Cooling jackets on a vacuum furnace need threaded sockets for their hoses. The same socket holds temperature probes on two blind spots and a thermometer on a filter.

- Welded into a 34 mm hole in stainless steel jackets 4 to 12 thick, onto a blind wall or a flat face 40 across, or onto the end of a 27 mm tube
- May reach 10 mm at most in from the jacket's outer face
- Takes a G3/4 hose nipple: stud 14 long, hexagon 32 across flats, sealing under the hexagon
- Water at 4 bar
- The nipple's seat must stand clear of the weld
- 240 a year

The hole and the nipple settle the diameters; the length is mine. I turn the socket from 304L bar, which welds to the jackets and does not rust in the water.

It is 34 outside and 40 long: 10 go into the jacket and 30 stand out, so the weld's heat stays away from thread and seat. G3/4 runs 18 deep, 4 more than the stud, so the hexagon always lands before the stud bottoms. Behind it the bore stays at the thread's drill size, 24.6.

At the thread 3.8 mm of wall is left. Four bar stress it by about 0.4 × 13.2 / 3.8 = 1.4 MPa, so welding and tightening decide the wall, not pressure. The turned end face is the nipple's seat.

CAD program (FreeCAD, mm):

```python
"""Half coupling. A G3/4 half coupling, welded into a jacket."""

import FreeCAD as App
import Part
from FreeCAD import Vector

PIPE_THREAD = (26.44, 1.814)
PIPE_CORE = 24.6
SOCKET_D = 34


def boss(d, lo, hi):
    return Part.makeCylinder(d / 2, hi - lo, Vector(0, 0, lo))


def ring(outer, inner, lo, hi):
    return boss(outer, lo, hi).cut(boss(inner, lo, hi))


p = ring(SOCKET_D, PIPE_CORE, -10, 30)
p = p.cut(boss(PIPE_THREAD[0], 12, 30))

result = p.removeSplitter()
Part.show(result)
```
